This wall closes the deck side of a wheel pod against spray and stray hands. The datum is the deck's top in the wall's plane, above the axle; y runs towards the vehicle's end. M5 threads await it: in the pod's tray at y -240, -60 and 112, 146 mm up; in a lamp housing that begins at y 152, on a tongue that reaches back behind the wall, at y 140, 27, 62 and 97 mm up; in a tab on the pod's back at y -350, -337 and -324, 28, 57 and 86 mm up; and in the deck, 17 mm from the wall, at y -340, -190, -40 and 110. The pod's back slants from y -376 at the deck to -320 at 125 mm, then rises straight. The deck is free for 60 mm beside the wall. It carries only knocks and wind. We make 40 a year.

Thirteen threads on four neighbours hold this panel, so it needs no strength of its own and 2 mm 5052-H32 is stiff enough. It is laser-cut, bent once and powder-coated.

The wall stands 157 mm high and 523 mm long, ending 1 mm short of the lamp housing. From 12 mm up, its rear edge follows the slant of the pod's back and covers the end of that sheet. Below that the edge stands upright and leaves a gap up to 3 mm wide and 7 mm high, too small for a finger; a dab of sealant at fitting keeps spray out. A single bend at the bottom gives a foot 27 mm wide, turned towards the deck, where its four screws can be reached from above. The bend also keeps the long lower edge straight.

All holes are 8 mm for M5 screws, with washers of 15 x 1.2 mm under the heads, to line up four separately made neighbours. The tray stands on a welded tower, whose height over the deck can be 1 mm out. Holes of 5.5 mm have only 0.25 mm of play each way and could miss their threads by 0.75 mm. These have 1.5 mm, which leaves 0.5 mm for the bend and for the threads' own places. With a screw hard against one side of its hole, the washer still covers the other side by almost 2 mm. Every screw goes in from the deck side.

The model, in CadQuery:

```python
"""Pod side A.

x is measured from the vehicle's middle, y from the axle and z from the ground, so the deck's top in the wall's plane is at x 353, z 613. The deck lies towards -x.
"""

import cadquery as cq

FRAME_TOP = 610
DECK_T = 3
DECK_Z = FRAME_TOP + DECK_T
POD_IN = 353
POD_BACK = -318
POD_RIM = 770
POD_SCREW_Z = 759
POD_SIDE_SCREWS = (-240, -60, 112)
POD_KNEE = 738
POD_FOOT = -376
WALL_T = 2
POD_FOOT_X, POD_FOOT_SCREWS = 336, (-340, -190, -40, 110)
LAMP_HOUSING_BACK = 152
POD_SLOPE = cq.Vector(0, POD_BACK - WALL_T / 2 - POD_FOOT, POD_KNEE - DECK_Z - 1).normalized()
POD_OUTWARD = cq.Vector(0, -POD_SLOPE.z, POD_SLOPE.y)
POD_EDGE = 12
POD_EDGE_DOWN = (42, 74, 106)
POD_EDGE_Z = (640, 675, 710)
POD_SIDE_HOLE = 8  # 1.5 of play each way round an M5 screw, as the tray's height can be 1 out; 15 mm washers cover it


def on_pod_back(x, down, out):
    """A point so far down the slope of a pod's back, and so far out from the middle of its sheet."""
    return cq.Vector(x, POD_BACK - WALL_T / 2, POD_KNEE) - POD_SLOPE * down + POD_OUTWARD * out


def pod_edge_screws():
    """y and z of the row of screws at each end of a pod's side: into the tab of its back, and into the lamp housing."""
    back = [on_pod_back(0, down, -WALL_T / 2) for down in POD_EDGE_DOWN]
    return [(point.y + POD_EDGE, point.z) for point in back] + [(LAMP_HOUSING_BACK - POD_EDGE, z) for z in POD_EDGE_Z]


def make_pod_side_a():
    back, start = POD_BACK - WALL_T, POD_FOOT + 4
    wall_in, foot_top, foot_end = POD_IN - WALL_T, DECK_Z + WALL_T, POD_FOOT_X - 10
    bend = 2 * WALL_T  # outside radius

    side = (
        cq.Workplane("XZ", origin=(0, start, 0))
        .moveTo(foot_end, DECK_Z)
        .lineTo(POD_IN - bend, DECK_Z)
        .tangentArcPoint((POD_IN, DECK_Z + bend), relative=False)
        .lineTo(POD_IN, POD_RIM)
        .lineTo(wall_in, POD_RIM)
        .lineTo(wall_in, DECK_Z + bend)
        .tangentArcPoint((POD_IN - bend, foot_top), relative=False)
        .lineTo(foot_end, foot_top)
        .close()
        .extrude(-(LAMP_HOUSING_BACK - 1 - start))
    )
    corner = (
        cq.Workplane("YZ", origin=(POD_IN - WALL_T / 2, 0, 0))
        .polyline([(start, DECK_Z + 12), (back, POD_KNEE), (back, POD_RIM), (start, POD_RIM)])
        .close()
        .extrude(WALL_T, both=True)
    )
    side_holes = (
        cq.Workplane("YZ", origin=(POD_IN, 0, 0))
        .pushPoints([(y, POD_SCREW_Z) for y in POD_SIDE_SCREWS] + pod_edge_screws())
        .circle(POD_SIDE_HOLE / 2)
        .extrude(-WALL_T)
    )
    foot_holes = (
        cq.Workplane("XY", origin=(0, 0, DECK_Z))
        .pushPoints([(POD_FOOT_X, y) for y in POD_FOOT_SCREWS])
        .circle(POD_SIDE_HOLE / 2)
        .extrude(WALL_T)
    )
    return side.cut(corner).cut(side_holes).cut(foot_holes)


result = make_pod_side_a()
```
